- Finger knob that moves a toy's slide switch, on the back of its legs.
- Datum: the switch's front face, at the middle of its travel; heights point out of the toy.
- The switch's lever is 4 mm long, 3 mm wide and 4 mm high, and slides 4 mm in all.
- The toy's wall lies from height 6.1 to 7.6 mm. Its slot is 15 mm long and 5.0 mm wide.
- Between switch and wall there is room 12.2 mm long and 6.2 mm wide.
- The knob goes in from inside, together with the switch.
- A finger slides it with about 4 N, and children will also press it in and pull at it. A press must not load the lever.
- Needed: 100,000 a year.

The knob has to stay in the toy without being fixed to the lever. Its plate, 7.8 × 5.7 × 1.2 mm, lies behind the wall with 0.2 mm of play and is wider than the slot. The room allows only 0.35 mm of overlap on each side, so the hold against pulling must be tested.

A block under the plate has a socket, 4.2 × 3.2 mm at its roof, that drops loosely over the lever. It ends 0.2 mm above the switch's face, and the socket is deeper than the lever needs, so a press lands on the switch's frame.

The part that the finger touches is 4.6 mm across, stands about 4.3 mm out of the wall and has a 1.7 mm rounding. A 2 mm hole from inside keeps it from sinking.

It is an ABS injection moulding, coloured right through, so wear does not show. Straight socket walls would drag on the core over their 4.1 mm, so they have 0.5° of draft a side, which opens the socket's mouth to about 4.27 × 3.27 mm.

The part in FreeCAD (millimetres):

```python
"""Switch knob. Sits loose on the switch's lever; its plate keeps it behind the slot, and when pushed in it lands on the switch's frame.
Z = 0 is the underside of the plate, 4.7 above the switch's face; Z points out of the toy."""

import math
import FreeCAD as App
import Part
from FreeCAD import Vector

DRAFT = 1.3
RIB_DRAFT = 0.7
SOCKET_DRAFT = 0.5
WALL = 1.5
PLAY = 0.2
SWITCH_HOUSING_DEPTH = 28.7
SWITCH_FACE = 21.1
KNOB_D = 4.6
KNOB_PLATE_L, KNOB_PLATE_W, KNOB_PLATE_T = 7.8, 5.7, 1.2
LEVER_L, LEVER_W, LEVER_H = 4, 3, 4


def tan(angle):
    return math.tan(math.radians(angle))


def outline(length, width, z):
    """A rectangle centred on the Z axis."""
    x, y = length / 2, width / 2
    return Part.makePolygon([Vector(-x, -y, z), Vector(x, -y, z), Vector(x, y, z), Vector(-x, y, z), Vector(-x, -y, z)])


def pad(length, width, low, high, taper=DRAFT):
    """A rectangle drawn at Z = low and raised or sunk to Z = high, narrowing on its way."""
    narrowing = 2 * abs(high - low) * tan(taper)
    return Part.makeLoft([outline(length, width, low), outline(length - narrowing, width - narrowing, high)], True, True)


def post(diameter, low, high, taper=RIB_DRAFT):
    """A round boss or core pin that has its diameter at Z = low and narrows toward Z = high."""
    length = high - low
    return Part.makeCone(diameter / 2, diameter / 2 - length * tan(taper), length, Vector(0, 0, low))


socket = SWITCH_HOUSING_DEPTH - WALL - PLAY - KNOB_PLATE_T - SWITCH_FACE - PLAY
flare = 2 * (LEVER_H + 0.1) * tan(SOCKET_DRAFT)  # the socket's mouth is so much wider than its roof

knob = pad(KNOB_PLATE_L, KNOB_PLATE_W, 0, KNOB_PLATE_T)
knob = knob.fuse(pad(6.6, 5.6, 0, -socket, RIB_DRAFT))
knob = knob.fuse(post(KNOB_D, KNOB_PLATE_T, 7.2)).removeSplitter()
knob = knob.makeFillet(1.7, [e for e in knob.Edges if e.CenterOfMass.z > 7.1])
knob = knob.cut(pad(LEVER_L + PLAY + flare, LEVER_W + PLAY + flare, -socket, -socket + LEVER_H + 0.1, SOCKET_DRAFT))
knob = knob.cut(post(2, -1, 5.6))

result = knob
Part.show(result)
```
